This is the face to which users bolt their tools on a small welding robot, 150 a year, and it must follow ISO 9409-1-40-4-M6: four M6 on a 40 mm circle, a 50 mm pilot, a 25 mm bore and a 6 mm dowel hole. It sits on the output of the last reducer, which offers a 30 mm pilot, six M4 threads on a 16 mm circle and a 3 mm dowel that stands 3 mm out at 10.5 mm radius. The tool face lies 12 mm beyond the output's face, and the reducer's fixed case ends 3 mm behind that face. The flange carries 6 kg and moments up to 9.8 N m, and the drive peaks at 23 N m. A 3 mm gauge pin must find its zero from the side.

Tools come and go on these threads, so the flange is C45 rather than aluminium, turned and blackened. It is 14 mm long in all. Its rear rim reaches 2 mm over the output's pilot to centre on it, and so stays 1 mm clear of the fixed case.

A 3 mm floor closes the middle. Six M4 screws hold it from the front, with their heads inside the 25 mm bore that the standard asks for anyway. At 6 kN each they grip with 6 × 6,000 × 0.15 × 0.008 = 43 N m, against 23 at peak.

The small dowel enters a radial slot, 0.5 mm longer than the pin. The pilot alone centres the flange and the dowel only sets its angle, so the two can't fight.

The M6 threads are blind, because the fixed case stands 1 mm behind the flange: through an open thread, a tool's screw that enters 15 mm presses on the case and jams the joint. They are 9 mm deep, in holes drilled 11 mm, and the drill's point leaves 14 - 11 - 1.5 = 1.5 mm of steel. A longer screw stops in the hole, but then it doesn't clamp the tool, so the robot's manual must give 9 mm as the limit. The body behind the pilot is 56 mm across, and a reamed 3 mm hole in its rim takes the gauge pin.

The part in CadQuery (millimetres):

```python
"""Tool flange. z runs toward the tool from the wrist's bend axis: the output's face is at 83, the tool face at 95."""

import math
import cadquery as cq

FLANGE_X = 95
PLAY = 0.04  # half of it comes off the tool's pilot
SLIP = 0.02
WRIST_ZERO_PIN = 3
PITCH = {6: 1}
TAP_DRILL = {6: 5}
CLEARANCE = {4: 4.5}
LEAD = 0.3
TWIST_SLOT = 0.5
UNIT_FACE = 25
TWIST_X = 58
# bolts and dowels: size, count, circle, start
TWIST_OUT_BOLTS = (4, 6, 16, 0)
TWIST_PILOT = 30
TWIST_DOWEL = (3, 1, 21, 30)
TOOL_BOLTS, TOOL_PILOT, TOOL_BORE, TOOL_DOWEL = (6, 4, 40, 45), 50, 25, 6  # ISO 9409-1-40-4-M6


def circle_of(bolts):
    _, count, circle, start = bolts
    angles = [math.radians(start + 360 * k / count) for k in range(count)]
    return [(circle / 2 * math.cos(a), circle / 2 * math.sin(a)) for a in angles]


def drill(d, depth):
    """A drilled hole's solid, down from the origin, with the drill's cone below its depth."""
    r = d / 2
    return (
        cq.Workplane("XZ")
        .polyline([(0, -depth - 0.6 * r), (r, -depth), (r, 0), (0, 0)])
        .close()
        .revolve(360, (0, 0, 0), (0, 1, 0))
    )


OUTPUT_FACE, FLANGE_D, FLANGE_FLOOR = TWIST_X + UNIT_FACE, 56, 3
START, STEP, FLOOR_TOP = OUTPUT_FACE - 2, FLANGE_X - 7, OUTPUT_FACE + FLANGE_FLOOR
flange_r, pilot_r = FLANGE_D / 2, (TOOL_PILOT - PLAY / 2) / 2
bore_r, twist_r = TOOL_BORE / 2, TWIST_PILOT / 2

# The turned body, with a lead-in chamfer on every edge
flange = (
    cq.Workplane("XZ")
    .polyline([
        (twist_r + LEAD, START),
        (flange_r - LEAD, START),
        (flange_r, START + LEAD),
        (flange_r, STEP - LEAD),
        (flange_r - LEAD, STEP),
        (pilot_r, STEP),
        (pilot_r, FLANGE_X - LEAD),
        (pilot_r - LEAD, FLANGE_X),
        (bore_r + LEAD, FLANGE_X),
        (bore_r, FLANGE_X - LEAD),
        (bore_r, FLOOR_TOP),
        (0, FLOOR_TOP),
        (0, OUTPUT_FACE),
        (twist_r, OUTPUT_FACE),
        (twist_r, START + LEAD),
    ])
    .close()
    .revolve(360, (0, 0, 0), (0, 1, 0))
)

# Tool bolts: blind, so that a long screw can't reach the reducer's fixed case
size, thread = TOOL_BOLTS[0], 9
tapped = drill(TAP_DRILL[size], thread + 2 * PITCH[size]).union(
    cq.Workplane("XY").circle(size / 2).extrude(-thread)
)
for x, y in circle_of(TOOL_BOLTS):
    flange = flange.cut(tapped.translate((x, y, FLANGE_X)))

# Tool dowel
flange = flange.cut(drill(TOOL_DOWEL, 7).translate((TOOL_BOLTS[2] / 2, 0, FLANGE_X)))

# Radial slot for the twist unit's dowel
flange = flange.cut(
    cq.Workplane("XY", origin=(0, 0, FLOOR_TOP))
    .pushPoints(circle_of(TWIST_DOWEL))
    .slot2D(TWIST_DOWEL[0] + TWIST_SLOT, TWIST_DOWEL[0] + 1.5 * SLIP, TWIST_DOWEL[3])
    .extrude(-(FLANGE_FLOOR + 0.5))
)

# Wrist zero pin, in from the rim
flange = flange.cut(
    drill(WRIST_ZERO_PIN, 6)
    .rotate((0, 0, 0), (0, 1, 0), -90)
    .translate((-FLANGE_D / 2, 0, OUTPUT_FACE + 2))
)

# Clearance holes for the twist unit's output bolts
flange = flange.cut(
    cq.Workplane("XY", origin=(0, 0, FLOOR_TOP))
    .pushPoints(circle_of(TWIST_OUT_BOLTS))
    .circle(CLEARANCE[TWIST_OUT_BOLTS[0]] / 2)
    .extrude(-(FLANGE_FLOOR + 1))
)

result = flange
```
